- Holds the cut end of a wire braid tight around a corrugated metal hose, so that the wire ends can be welded.
- Distances run from the core's cut, into the hose.
- Core: 43.4 mm over the crests, which lie at 3, 9 and 15 mm. Its last wall is at 1.4 mm; the part ends flush with it and is TIG welded there to the wires and the wall.
- Braid: 304 stainless wire, 45 mm outside when free. The part goes on over its end.
- A rigid tube end inside the core reaches to 19 mm. The hose must not flex before that point.
- Beyond it the hose bends repeatedly to a 300 mm radius, and the wires move.
- The weld carries the hose's end load; this part only grips.
- Outside wet with condensation.
- 10,000 a year, two per hose.

A plain ring does this. It is 304, like the wire it is welded to, and is parted from 50 × 1.5 mm tube. The tube's 47 mm bore slips over the 45 mm braid with 2 mm of play. Swaged down, the ring has a bore of 44.6 mm, 0.4 mm under the free braid, so it presses the wires onto the crests.

At 18 mm long it runs from 1.4 to 19.4 mm. It covers all three crests and ends just past the rigid tube inside, so nothing flexes over that tube's edge. The inner edge toward the live hose has a 0.5 mm chamfer, which leads the ring over the wires and keeps a sharp corner off them as the hose bends. The other end stays square for the weld. Tumbling takes off the burrs from parting.

CAD program (CadQuery, mm):

```python
"""Collar. An open ring of tube, swaged onto the braid; its chamfer leads it over the wires and spares them as the hose bends.

Z = 0 is the welded end, 1.4 mm in from the core's cut; the ring runs into the hose toward -Z.
"""

import cadquery as cq

EDGE = 0.5
BRAID_D = 45
COLLAR_L = 18
COLLAR_T = 1.5
CRIMP_D = BRAID_D - 0.4  # the ring's bore: it presses the braid onto three crests
inside_d = CRIMP_D
length = COLLAR_L

collar = (
    cq.Workplane("XY")
    .circle(inside_d / 2 + COLLAR_T)
    .circle(inside_d / 2)
    .extrude(-length)
    .faces("<Z")
    .edges(cq.selectors.RadiusNthSelector(0))
    .chamfer(EDGE)
)

result = collar
```
